The head of a moving light tilts on two ball bearings, and each needs a seat on its yoke arm. Please design that seat. We build 3,000 lamps a year, so 6,000 pieces.

Datum is the arm's inner face, at the tilt axis. The arm is 3 mm steel with a 23 mm opening, from which an 18 mm slot runs up to the arm's top edge so that the pivot can drop in. It has two countersunk M3 holes at 16.5 mm either side of the axis, and two 2 mm pin holes on the same radius, at 30° and 210° from the first screw, anticlockwise as seen from outside the lamp. The spring pins are 10 mm long. The bearing is a 6803, 17 x 26 x 5 mm. It is laid in the housing, and both go on the loose pivot together, where the inner ring is pressed on. Towards the head the pivot has a 19.5 mm shoulder that turns, and beyond it a 32 mm flange.

You have 10 mm of depth from the arm towards the head. On one arm a sensor board lies on the same face and begins 20.5 mm below the axis. The load is 50 N in any direction. The two bearings of a lamp must end up in line.

The arm can close one side of the bearing, so the housing needs only a seat that is open at the arm and a lip at the far end. The seat is 26 mm across and 5 mm deep and the lip 2 mm thick, which makes the piece 7 mm long. The 3 mm arm and the 7 mm housing together take the full length of a 10 mm spring pin.

The lip's bore is 23.6 mm. It holds the outer ring and leaves 2 mm all round the turning shoulder. It passes neither the 26 mm bearing nor the 32 mm flange, so the housing must be on the pivot before the bearing is pressed home.

At 40 mm outside diameter, an M3 thread on the 16.5 mm radius has 2 mm of wall both to the seat and to the outside, and the piece clears the sensor board by 0.5 mm.

I turn it from 6061-T6 aluminium bar, with seat and lip in one chucking so that the bearing sits square, then drill and tap. The pins locate the housing and the screws only clamp it.

The part in CadQuery (millimetres):

```python
"""Tilt housing."""

import math
import cadquery as cq

NECK_D = 23.6
SEAT_D = 26
SEAT_W = 5
HOUSING_D = 40
HOUSING_R = 16.5
TILT_HOUSING_L = 7
PIN_D = 2


def polar(radius, degrees):
    return radius * math.cos(math.radians(degrees)), radius * math.sin(math.radians(degrees))


TILT_HOUSING_HOLES = [(-HOUSING_R, 0), (HOUSING_R, 0)]
HOUSING_PINS = [polar(HOUSING_R, a) for a in (30, 210)]


def housing(length, lip, holes):
    """A bearing seat, open at z = 0; the plate that is screwed on there keeps the bearing in."""
    return (
        cq.Workplane("XY")
        .circle(HOUSING_D / 2)
        .extrude(-length)
        .faces(">Z")
        .workplane(origin=(0, 0, 0))
        .cboreHole(NECK_D, SEAT_D, length - lip)
        .faces(">Z")
        .edges(cq.selectors.RadiusNthSelector(0))
        .chamfer(0.3)
        .faces(">Z")
        .workplane(origin=(0, 0, 0))
        .pushPoints(holes)  # M3, tapped right through
        .hole(3)
    )


result = (
    housing(TILT_HOUSING_L, TILT_HOUSING_L - SEAT_W, TILT_HOUSING_HOLES)
    .faces(">Z")
    .workplane(origin=(0, 0, 0))
    .pushPoints(HOUSING_PINS)
    .hole(PIN_D)
)
```
